The part carries a ball nut's thrust, 3,600 N at peak, to two saddles beside it. x starts at the carriage's middle, y at the screw, z at the axis's back.

- Nut: 28 mm body on axis z 25, flange 10 thick on the +x side, six M5 screws on a 38 circle, at 0, ±45, ±135 and 180° from +y, with heads 5 high, oil hole in the flange's seat at y 16.2, z 31.7.
- Saddles: grooves 24.05 long in x, 1.5 deep, with roofs at z 35.5, over y 24.7 to 51, interrupted from y 27 to 40. Walls at y ±24.7. M4 screws at x ±7, y ±46.5.
- Runner blocks start at x ±27.8. Rails reach z 23 at y 26 to 41, their top edges bevelled by 1.3.
- Floor: z 4 within y ±14.5, then rising at 45° to z 10. Cover at z 48, with two ribs down to z 42.8 at y ±16.3 to ±23.7.
- Magnets, 8 × 15, lie along x at y ±19.5, z 16.
- Grease arrives from +y at x 0, z 31.

We make 240 a year.

Length is tight: flange and screw heads add 15 mm to the holder, and the runner blocks start at x 27.8. At 24 mm long it leaves 0.8 mm.

It is milled from 6061, with bore and flange face cut in one holding so that the nut sits square. The middle follows the floor at a distance of at least 1 mm, and leaves 2.8 mm of metal over the bore.

Two wings reach out over the rails, 1 mm above them, to a width of 101 mm. The round at each wing's root passes the rail's bevelled edge at 0.6 mm. Their tops fit the saddles' grooves, so the groove walls take the thrust and the M4 screws clamp. The thrust acts 9.75 mm below these walls and tilts the holder with 3,600 × 9.75 = 35 Nm. About the wings' edge at x 12 that pulls the two farther screws with 860 N each, well under the 4 kN that an M4 of class 8.8 is tightened to. The contact is 12.8 × 1.5 = 19 mm² on each side: 1,800 / 19 = 94 MPa, which the alloy bears.

Shoulders 49.4 apart set the distance between the saddles. A drilled way leads from an M5 nipple thread in one wing to the nut's oil hole.

The part in build123d (millimetres):

```python
"""Module nut holder."""

import math
from typing import NamedTuple
from build123d import *

PITCH = {3: 0.5, 4: 0.7, 5: 0.8, 6: 1.0, 35: 1.5}
DRILL_POINT, LARGEST_DRILL = 140, 20  # larger holes are milled, and end flat
LEAD_IN = 0.5
PX = (1, 0, 0)
NX = (-1, 0, 0)
NY = (0, -1, 0)
DOWN = (0, 0, -1)


class Holes(NamedTuple):
    """Like holes that are drilled one way. kind: clear, tap, ream, flat or seat (a bored fit)."""
    kind: str
    d: float
    at: list  # where they enter
    way: tuple
    depth: float
    through: bool = False
    head_d: float = 0  # counterbore, or countersink if it has no depth
    head_depth: float = 0

    @property
    def core(self):
        """The drill: its diameter and the depth of its full width."""
        if self.kind == "tap":
            return round(self.d - PITCH[self.d], 2), self.depth + (0 if self.through else 1.7 * PITCH[self.d])
        if self.kind == "ream":
            return round(self.d) - 0.2, self.depth + (0 if self.through else 0.5)
        return self.d, self.depth


def tapped(m, at, way, grip):
    """Blind, for a screw that goes in by grip."""
    return Holes("tap", m, at, way, round(grip + 1.6 * PITCH[m], 1))


def tapped_through(m, at, way, depth):
    return Holes("tap", m, at, way, depth, True)


def grid(xs, ys, zs):
    return [(x, y, z) for x in xs for y in ys for z in zs]


def both(v):
    return (-v, v)


def mirrored(half):
    """A whole outline from the half that lies right of the middle."""
    return [*half, *((-a, b) for a, b in reversed(half))]


def on_circle(d, angles):
    return [(d / 2 * math.cos(math.radians(a)), d / 2 * math.sin(math.radians(a))) for a in angles]


def mouths(holes, down=0.0):
    """A place at each hole, down below its mouth, with z pointing out of it."""
    out = -Vector(holes.way)
    return [Plane(origin=Vector(p) - out * down, z_dir=out).location for p in holes.at]


def drill(*sets):
    """Cuts sets of holes into the part that is being built."""
    for h in sets:
        core_d, core_depth = h.core
        lead = {"ream": 0.3, "seat": LEAD_IN}.get(h.kind, 0)
        side = [(h.d / 2 + lead, 0), (h.d / 2, lead)] if lead else [(h.d / 2, 0)]
        if h.head_depth:
            side = [(h.head_d / 2, 0), (h.head_d / 2, h.head_depth), (h.d / 2, h.head_depth)]
        elif h.head_d:
            side = [(h.head_d / 2, 0), (h.d / 2, (h.head_d - h.d) / 2)]
        side.append((h.d / 2, h.depth))
        if h.kind in ("tap", "ream") and not h.through:
            tip = core_d / 2 / math.tan(math.radians(DRILL_POINT / 2)) * (core_d <= LARGEST_DRILL)
            side += [(core_d / 2, h.depth), (core_d / 2, core_depth), (0, core_depth + tip)]
        else:
            side.append((0, h.depth))
        cutter = Solid.revolve(Face(Wire.make_polygon([(0, 0, 0), *((r, 0, -z) for r, z in side)])), 360, Axis.Z)
        with Locations(*mouths(h)):
            add(cutter, mode=Mode.SUBTRACT)


def outline(points, plane, radii=(), voids=(), ports=()):
    """A sketch through points; radii: (corners, radius) pairs; voids: outlines inside it; ports: (centre, diameter)."""
    with BuildSketch(plane) as s:
        Polygon(*points, align=None)
        for corners, r in radii:
            fillet([v for v in s.vertices() if any(math.dist((v.X, v.Y), c) < 1e-4 for c in corners)], r)
        for void in voids:
            Polygon(*void, align=None, mode=Mode.SUBTRACT)
        for centre, d in ports:
            with Locations(centre):
                Circle(d / 2, mode=Mode.SUBTRACT)
    return s.sketch


class Drive(NamedTuple):
    screw_d: float
    lead: float
    bearing: tuple  # fixed pair: bore, outside, width, outside of the inner ring
    floating: tuple  # the same, of the floating bearing
    clip: tuple  # DIN 6799: groove, outside, thickness
    lock_nut: tuple  # outside, length
    end_d: float
    key: tuple  # DIN 6885: width, depth in the shaft, length
    hub: tuple  # jaw coupling: outside, length, gap between the hubs
    hub_screw: tuple  # thread, length, distance from the axis, seat before the slit
    nut: tuple  # DIN 69051: body, its length, flange, across its flats, bolt circle, screw
    motor_l: float


SMALL = Drive(16, 5, (12, 28, 8, 17.1), (10, 26, 8, 15.1), (7, 14, 0.9), (21, 7.6), 10, (3, 1.8, 12), (30, 14, 12), (3, 10, 11, 3), (28, 32, 48, 40, 38, 5), 82)
NUT_ANGLES = (0, 45, 135, 180, 225, 315)
OIL_D, OIL_ANGLE, OIL_OUT = 3, 22.5, 3.5  # the nut is ordered with its oil hole in the flange's seating face: across, where, how far outside the body


class Guide(NamedTuple):
    """Two rails and four runner blocks. The rail at -y lies against a shoulder; the other is screwed tight while the carriage is run along it."""
    length: float
    row: float  # rails from the middle
    seat: float  # height of the rail seat
    spread: float  # runner blocks from the carriage's middle


BLOCK_ROW = 13
SMALL_GUIDE = Guide(406, 33.5, 10, 60)


def oil_hole(d):
    """From the nut's axis."""
    return on_circle(d.nut[0] + 2 * OIL_OUT, [OIL_ANGLE])[0]


def oil_way(d, x, height, nipple):
    """In a nut holder: from the nut's oil hole to the nipple's thread."""
    y, z = oil_hole(d)
    at = nipple.at[0]
    return [Holes("flat", OIL_D, [(x, y, height + z)], NX, x - at[0] + 1), Holes("flat", nipple.core[0], [at], NY, round(at[1] - y + 0.5, 1)), nipple]


def nut_bolts(d, x, height):
    return [(x, y, height + z) for y, z in on_circle(d.nut[4], NUT_ANGLES)]


SMALL_MAGNET = (8, 15)
MODULE_AXIS = 25
ROW = SMALL_GUIDE.row
SADDLE_FOOT_TOP = 41.8
SADDLE_BRIDGE = (17.6, 47)
WING_L, WING_W, WING_FOOT, WING_TOP, WING_R = 24, 101, 24, 35.5, 4.5  # the nut holder
WING_BELLY = ((13.5, 5.5), (19, 11), (24.5, 11))
WING_BACK = 2 * ROW - SADDLE_BRIDGE[0]  # its shoulders set the saddles' gauge
GREASE_Z = 31
WING_BOLTS = both(7)
SMALL_MAGNET_HOLES = Holes("flat", SMALL_MAGNET[0] + 0.1, grid([-WING_L / 2], both(19.5), [16]), PX, SMALL_MAGNET[1])
SMALL_GREASE_TAP = tapped(5, [(0, WING_W / 2, GREASE_Z)], NY, 6)
SMALL_HOLDER_HOLES = [Holes("seat", SMALL.nut[0], [(WING_L / 2, 0, MODULE_AXIS)], NX, WING_L, True), tapped(5, nut_bolts(SMALL, WING_L / 2, MODULE_AXIS), NX, 10), SMALL_MAGNET_HOLES,
                      tapped_through(4, grid(WING_BOLTS, both(ROW + BLOCK_ROW), [WING_TOP]), DOWN, WING_TOP - WING_FOOT), *oil_way(SMALL, WING_L / 2, MODULE_AXIS, SMALL_GREASE_TAP)]
SMALL_HOLDER_OUTLINE = mirrored([*WING_BELLY, (WING_BELLY[2][0], WING_FOOT), (WING_W / 2, WING_FOOT), (WING_W / 2, WING_TOP), (WING_BACK / 2, WING_TOP), (WING_BACK / 2, SADDLE_FOOT_TOP)])
SMALL_HOLDER_CORNERS = [(s * y, z) for y, z in (WING_BELLY[1], (WING_BELLY[2][0], WING_FOOT)) for s in (-1, 1)]

with BuildPart() as p:
    extrude(outline(SMALL_HOLDER_OUTLINE, Plane.YZ, [(SMALL_HOLDER_CORNERS, WING_R)]), WING_L / 2, both=True)
    drill(*SMALL_HOLDER_HOLES)

result = p.part
```
